Inside a steel channel with walls 42 mm apart, this block holds two bought PTFE bushes, 20 mm outside and 20 mm long, that run on a 16 mm rod. M4 screws pass lengthwise through both walls 17.5 mm either side of the rod's axis; the channel's floor lies 19 mm below that axis, its end 24 mm to one side, and a 4 mm stick passes with its centre 23.75 mm to the other. The drive presses down with up to 150 N a block, 43 mm from the block's middle along the rod, and pulls up with 490 N at the end stop; everything is washed daily, and two blocks a machine make 2,000 a year.

At 2,000 a year a small mould pays, and acetal takes water and fat without swelling much. The bores are reamed after moulding, since the bushes need a true seat.

The body is a 24 mm barrel round a 20 mm bore, 42 mm long to fill the channel. That holds both bushes at its ends with 2 mm between them. Spreading them matters because the load sits outside the block and tries to tilt it.

Two 8 mm ears carry the screws. They bring the width to 43 mm, which just clears the stick. A 3 mm web joins each ear to the barrel and is hollow below, so no thick lump sinks as it cools. The mould opens along the bore with 0.6° of draft, which thins the barrel's wall from 2 to about 1.6 mm at the narrow end.

CAD program (FreeCAD, mm):

```python
"""Slider."""

from math import radians, sqrt, tan
import FreeCAD as App
import Part
from FreeCAD import Vector

THICK_SHEET = 2
M4_HOLE = 4.5
EDGE = 0.5  # radius of the blends under the webs
BAR_W = 46
SLIDER_D, SLIDER_EAR_D, SLIDER_PITCH, SLIDER_BLEND = 24, 8, 35, 1.5
SLIDER_WEB, SLIDER_DRAFT = 3, 0.6  # hollow under the webs
LINER_D = 20
SLIDER_L = BAR_W - 2 * THICK_SHEET


def blend_arc(start, centre, end):
    """The shorter arc about centre from start to end."""
    middle = (start - centre) + (end - centre)
    middle.normalize()
    return Part.Arc(start, centre + middle * (start - centre).Length, end)


def slider_outline(z, inset):
    """The slider's outline at height z, drawn in by inset."""
    body_r, ear_r, ear_x = SLIDER_D / 2, SLIDER_EAR_D / 2, SLIDER_PITCH / 2
    top = ear_r - inset
    web = ear_r - SLIDER_WEB + inset

    # centres of the blends above and below the webs
    blend_y = ear_r + SLIDER_BLEND
    blend_x = sqrt((body_r + SLIDER_BLEND) ** 2 - blend_y**2)
    edge_y = ear_r - SLIDER_WEB - EDGE
    inner_x = sqrt((body_r + EDGE) ** 2 - edge_y**2)
    outer_x = ear_x - sqrt((ear_r + EDGE) ** 2 - edge_y**2)

    # where the blends run into the body and the ears
    k = (body_r - inset) / (body_r + SLIDER_BLEND)
    upper_x, upper_y = blend_x * k, blend_y * k
    k = (body_r - inset) / (body_r + EDGE)
    lower_x, lower_y = inner_x * k, edge_y * k
    k = (ear_r - inset) / (ear_r + EDGE)
    lobe_x, lobe_y = ear_x + (outer_x - ear_x) * k, edge_y * k

    def at(x, y):
        return Vector(x, y, z)

    curves = [
        Part.LineSegment(at(blend_x, top), at(ear_x, top)),
        Part.Arc(at(ear_x, top), at(ear_x, -top), at(lobe_x, lobe_y)),
        blend_arc(at(lobe_x, lobe_y), at(outer_x, edge_y), at(outer_x, web)),
        Part.LineSegment(at(outer_x, web), at(inner_x, web)),
        blend_arc(at(inner_x, web), at(inner_x, edge_y), at(lower_x, lower_y)),
        Part.Arc(at(lower_x, lower_y), at(0, inset - body_r), at(-lower_x, lower_y)),
        blend_arc(at(-lower_x, lower_y), at(-inner_x, edge_y), at(-inner_x, web)),
        Part.LineSegment(at(-inner_x, web), at(-outer_x, web)),
        blend_arc(at(-outer_x, web), at(-outer_x, edge_y), at(-lobe_x, lobe_y)),
        Part.Arc(at(-lobe_x, lobe_y), at(-ear_x, -top), at(-ear_x, top)),
        Part.LineSegment(at(-ear_x, top), at(-blend_x, top)),
        blend_arc(at(-blend_x, top), at(-blend_x, blend_y), at(-upper_x, upper_y)),
        Part.Arc(at(-upper_x, upper_y), at(0, body_r - inset), at(upper_x, upper_y)),
        blend_arc(at(upper_x, upper_y), at(blend_x, blend_y), at(blend_x, top)),
    ]
    return Part.Wire([curve.toShape() for curve in curves])


def slider_blank():
    """The slider without its holes, standing on its wider end."""
    wide = slider_outline(0, 0)
    narrow = slider_outline(SLIDER_L, SLIDER_L * tan(radians(SLIDER_DRAFT)))
    return Part.makeLoft([wide, narrow], True, True)


holes = [
    Part.makeCylinder(d / 2, SLIDER_L + 2, Vector(x, 0, -1))
    for x, d in (
        (0, LINER_D),
        (-SLIDER_PITCH / 2, M4_HOLE),
        (SLIDER_PITCH / 2, M4_HOLE),
    )
]

result = slider_blank().cut(holes)
Part.show(result)
```
